Front body shell of a palm-size wind-up walking robot, 200,000 a year. It must be see-through and survive squeezing. Millimetres: x from the midplane, y rearward from the seam, z up from the floor.

- Rear shell: meets it at y 0, 33 wide, z 17.4 to 40.4, crown 41.6; neck 17.4 wide to z 46.4. Its holes, 1.45 wide above and 1.7 below, are at x ±14.3, z 32.3 and 19.6.
- Motor: x ±4.6, front at y −6.35, z 18.7 to 37.1.
- Arm hubs: 4.0 diameter along y 0, z 37.3; their collars end at x ±10.15.
- Neck pin: 2.6 diameter, y −1.0 to −3.4, z 43.4.
- Leg tongues: x ±4.7 to ±7.2, sliding forward to y −5.1; the floor guides them.
- Winding shaft: 1.5 diameter, leaves on the right at y 1.2, z 28.6. Children push it forward.
- Trim plate: seats at y −7.5, with 1.4 pegs at x ±9, z 35.

The shell has to be clear, bond to its twin and carry half of several bearings, so I mould it in clear ABS and draw it straight forward from the seam. Walls are 1.1 mm with one degree of draft. The belly swells to y −9.9.

Four pins, 1.4 mm thick and 2.4 long, enter the rear shell. Ribs just outside the arm collars carry half bores of 4.16 mm, and a boss in the neck takes the rocking pin. Two more ribs stand 0.05 mm off the motor's sides and hold it square.

The leg slots run from x 4.6 to 7.45, so the tongue has only 0.1 mm on its inner side. Their lower edges are bevelled to 3 degrees for the mould's shut-off; the upper edges do the guiding.

The shaft leaves through half an oval across the seam. A post from the front wall ends 0.2 mm short of the shaft and stops it from being bent forward.

CAD program (CadQuery, mm):

```python
"""Torso front."""

from math import radians, tan
import cadquery as cq


def both_sides(half):
    """A symmetric outline from the points of its right half."""
    return [*half, *[(-u, v) for u, v in reversed(half)]]


DRAFT = 1.0
FINE_DRAFT = 0.6
SLIDE_DRAFT = 0.5  # on the faces that guide the legs
SHUT_OFF = 3.0  # at the edges of openings, where a mould's halves shut on each other
LEAN = tan(radians(DRAFT))
WALL = 1.1
PLAY = 0.05  # a side, at glued seats and in the walking gear
RUN = 0.08  # a side, at the other slots and pivots
LEAD_IN = 0.3
BLEND = 0.3
INNER_R = 0.5  # in the corners of the torso's walls
PEG_R = 0.7  # pins that locate the shells
PEG_LENGTH = 2.4
TORSO_HALF = 16.5
TORSO_BOTTOM, TORSO_TOP, TORSO_CROWN = 17.4, 40.4, 41.6
TORSO_FRONT = 7.5  # from the seam
NECK_HALF, NECK_TOP = 8.7, 46.4  # its rim lies inside the head and falls from the seam by SHUT_OFF
NECK_FRONT = 6.3
BELLY_HALF, BELLY_FRONT = 13.7, 9.9
BELLY_TOP, BELLY_ROOT = 22.5, 24.4
TORSO_PEG_X, TORSO_PEG_Z = 14.3, (19.6, 32.3)
RIB = 1.1
FRONT_RIB_X, SHOULDER_RIB_Z = 10.3, 33.6  # inner shoulder bearings
CRADLE_Z, CRADLE_Y = (24.6, 28.5), 3.5  # ribs beside the motor, which show through the front wall
LEG_SLOT_Y = -5.4  # openings in the floor
CHEST_PEG = (9.0, 35.0)
SHOULDER = (0, 37.3)
LEG_X = (4.7, 13.0)
TONGUE_X = 7.2
WIND_AT = (1.2, 28.6)
SHAFT_R = 0.75
SHAFT_GAP = 0.2  # in the oval opening across the torso's seam
SHAFT_POST_X = (-13.6, -12.4)  # a post behind the opening keeps the shaft from being bent forward
MOTOR_HALF = 4.6
END_PLAY = 0.1
LINK = 1.4
WEB_X = LEG_X[0] + LINK + END_PLAY
LEG_SLOT_X = (LEG_X[0] - END_PLAY, TONGUE_X + 0.25)
LEVER_X = WEB_X + 2 * END_PLAY
HUB_R = 2.0
NECK_AT = 43.4
ROCKER_HUB_Y = -1.0
ROCKER_PIN_R = 1.3


def panel(y, across, up):
    """A rectangle (x, z) at y, which looks forward: a negative extrusion runs back toward the seam."""
    (u0, u1), (v0, v1) = sorted(across), sorted(up)
    return cq.Workplane("XZ", origin=((u0 + u1) / 2, y, (v0 + v1) / 2)).rect(u1 - u0, v1 - v0)


def cone(y, at, radius, length, way=1):
    """A round boss or pin from y, narrowing by the draft angle along y the given way."""
    return cq.Workplane(
        obj=cq.Solid.makeCone(
            radius, radius - length * LEAN, length, cq.Vector(at[0], y, at[1]), cq.Vector(0, way, 0)
        )
    )


def trunk(wall=0.0):
    """The torso's front with its belly, solid. With wall, the room inside it."""
    half, bottom = TORSO_HALF - wall, TORSO_BOTTOM + wall
    depth, belly = TORSO_FRONT - wall, BELLY_FRONT - wall
    plan = (
        cq.Workplane("XY")
        .polyline(both_sides([(half, 0), (half - depth * LEAN, -depth), (BELLY_HALF - wall, -belly)]))
        .close()
        .extrude(NECK_TOP)
    )
    profile = (
        cq.Workplane("YZ")
        .polyline([
            (0, bottom),
            (-belly, bottom + belly * LEAN),
            (-belly, BELLY_TOP - wall / 2),
            (-depth, BELLY_ROOT - wall / 3),
            (-depth, NECK_TOP - 1),
            (0, NECK_TOP - 1),
        ])
        .close()
        .extrude(TORSO_HALF + 1, both=True)
    )
    # the upper side is an arc
    rise = TORSO_CROWN - TORSO_TOP
    radius = (half**2 + rise**2) / (2 * rise)
    crown = cone(0, (0, TORSO_CROWN - wall - radius), radius, BELLY_FRONT + 1, -1)
    return plan.intersect(profile).intersect(crown)


def collar(wall=0.0):
    """The neck, solid and overlong. With wall, the room inside it."""
    half, depth = NECK_HALF - wall, NECK_FRONT - wall
    return (
        cq.Workplane("XY", origin=(0, 0, SHOULDER[1]))
        .polyline(both_sides([(half, 0), (half - depth * LEAN, -depth)]))
        .close()
        .extrude(NECK_TOP + WALL - SHOULDER[1])
    )


def trunk_room():
    """The room in the trunk, less the bosses of the four pins. Its corners are rounded, but for the blunt ones beside the belly."""
    def corner(edge):
        x, y, z = edge.Center().toTuple()
        blunt = abs(x) > BELLY_HALF and BELLY_TOP - WALL < z < BELLY_ROOT
        belly_root = BELLY_TOP < z < BELLY_ROOT
        boss_side = y > -5 and abs(x) < TORSO_PEG_X and z > TORSO_PEG_Z[0]
        return y < -PLAY and not (blunt or belly_root or boss_side)

    boss_r = PEG_R + 0.3  # under a pin
    boss_corner = 0.5
    grown = BELLY_FRONT * tan(radians(FINE_DRAFT))
    room = trunk(WALL)
    for hand in (-1, 1):
        for z, low in zip(TORSO_PEG_Z, (TORSO_BOTTOM, TORSO_PEG_Z[1] - boss_r)):
            boss = (
                panel(
                    -BELLY_FRONT,
                    (hand * (TORSO_PEG_X - boss_r + boss_corner), hand * (TORSO_HALF - boss_corner)),
                    (low + boss_corner, z + boss_r - boss_corner),
                )
                .offset2D(boss_corner + grown)
                .extrude(-BELLY_FRONT, taper=FINE_DRAFT)
            )
            room = room.cut(boss)
    return room.edges().filter(corner).fillet(INNER_R)


def slot_bevel(hand):
    """The lower edges of each leg slot are bevelled, wider toward the seam, so that they lean by SHUT_OFF while the
    upper edges guide the leg. This is the room that the bevels leave, down to below the floor"""
    length, middle = abs(LEG_SLOT_Y), sum(LEG_SLOT_X) / 2
    end_half = LEG_SLOT_X[1] - middle - length * tan(radians(SLIDE_DRAFT))
    sections = []
    for y in (0, length):
        flare, floor = (length - y) * tan(radians(SHUT_OFF)), TORSO_BOTTOM + y * LEAN
        half, under = end_half + flare, TORSO_BOTTOM - BLEND - flare
        sections.append(both_sides([(half, under), (half, floor), (half - WALL / 2, floor + WALL / 2)]))
    return (
        cq.Workplane("XZ", origin=(hand * middle, 0, 0))
        .polyline(sections[0])
        .close()
        .workplane(offset=length)
        .polyline(sections[1])
        .close()
        .loft(ruled=True)
    )


def torso_half():
    """Shell, corner bosses, shoulder bearings, leg slots, the shaft's opening and neck bearing."""
    inner = WALL / 2 - TORSO_FRONT
    above_neck = (
        cq.Workplane("XY")
        .box(50, 50, 5, centered=(True, True, False))
        .rotate((0, 0, 0), (1, 0, 0), SHUT_OFF)
        .translate((0, 0, NECK_TOP))
    )
    half = (
        trunk()
        .union(collar().cut(above_neck))
        .cut(trunk_room())
        .cut(collar(WALL).edges("|Z and <Y").fillet(INNER_R))
    )
    for hand in (-1, 1):
        rib = panel(
            inner, (hand * (FRONT_RIB_X - 0.1), hand * (FRONT_RIB_X + RIB + 0.1)), (SHOULDER_RIB_Z, TORSO_TOP - 0.05)
        ).extrude(inner, taper=FINE_DRAFT)
        slot_at = [hand * x for x in LEG_SLOT_X], (TORSO_BOTTOM - 1, TORSO_BOTTOM + WALL + 0.4)
        slot = panel(0, *slot_at).extrude(abs(LEG_SLOT_Y), taper=SLIDE_DRAFT)
        mouth = panel(0, *slot_at).offset2D(LEAD_IN, "intersection").extrude(LEAD_IN + PLAY, taper=45)
        bearing = (
            cq.Workplane("YZ", origin=(hand * LEVER_X, *SHOULDER))
            .circle(HUB_R + RUN)
            .extrude(hand * TORSO_HALF)
        )
        half = half.union(rib).cut(slot).cut(mouth).cut(bearing).cut(slot_bevel(hand))

    shaft_width = 2 * (SHAFT_R + SHAFT_GAP)
    opening = (
        cq.Workplane("YZ", origin=(-TORSO_HALF, 0, WIND_AT[1]))
        .slot2D(2 * WIND_AT[0] + shaft_width, shaft_width)
        .extrude(WALL + 0.2)
    )
    boss_root = WALL / 2 - NECK_FRONT
    boss_end = ROCKER_HUB_Y - END_PLAY
    bore_r = ROCKER_PIN_R + RUN
    return (
        half.cut(opening)
        .union(cone(boss_root, (0, NECK_AT), ROCKER_PIN_R + WALL, boss_end - boss_root))
        .copyWorkplane(cq.Workplane("ZX", origin=(0, boss_end, 0)))
        .pushPoints([(NECK_AT, 0)])
        .cskHole(2 * bore_r, 2 * (bore_r + LEAD_IN), 90, depth=NECK_FRONT - WALL - abs(boss_end))
    )


def make_torso_front():
    inner = WALL / 2 - TORSO_FRONT
    shell = torso_half()
    for hand in (-1, 1):
        cradle = (
            panel(inner, (hand * (MOTOR_HALF + PLAY), hand * (MOTOR_HALF + PLAY + RIB + 0.1)), CRADLE_Z)
            .extrude(inner + CRADLE_Y, taper=FINE_DRAFT)
            .faces(">Y")
            .edges()
            .chamfer(LEAD_IN)
        )
        shell = shell.union(cradle)
        for z in TORSO_PEG_Z:
            peg = cone(0, (hand * TORSO_PEG_X, z), PEG_R, PEG_LENGTH)
            shell = shell.union(peg.faces(">Y").edges().chamfer(LEAD_IN))
    post = panel(inner, SHAFT_POST_X, (WIND_AT[1] - RIB, WIND_AT[1] + RIB)).extrude(
        -(TORSO_FRONT - WALL / 2 + WIND_AT[0] - SHAFT_R - SHAFT_GAP), taper=FINE_DRAFT
    )
    hole_r = PEG_R + PLAY
    return (
        shell.union(post)
        .copyWorkplane(cq.Workplane("XZ", origin=(0, -TORSO_FRONT, 0)))
        .pushPoints([(hand * CHEST_PEG[0], CHEST_PEG[1]) for hand in (-1, 1)])
        .cskHole(2 * hole_r, 2 * (hole_r + LEAD_IN), 90, depth=WALL)
    )


result = make_torso_front()
```
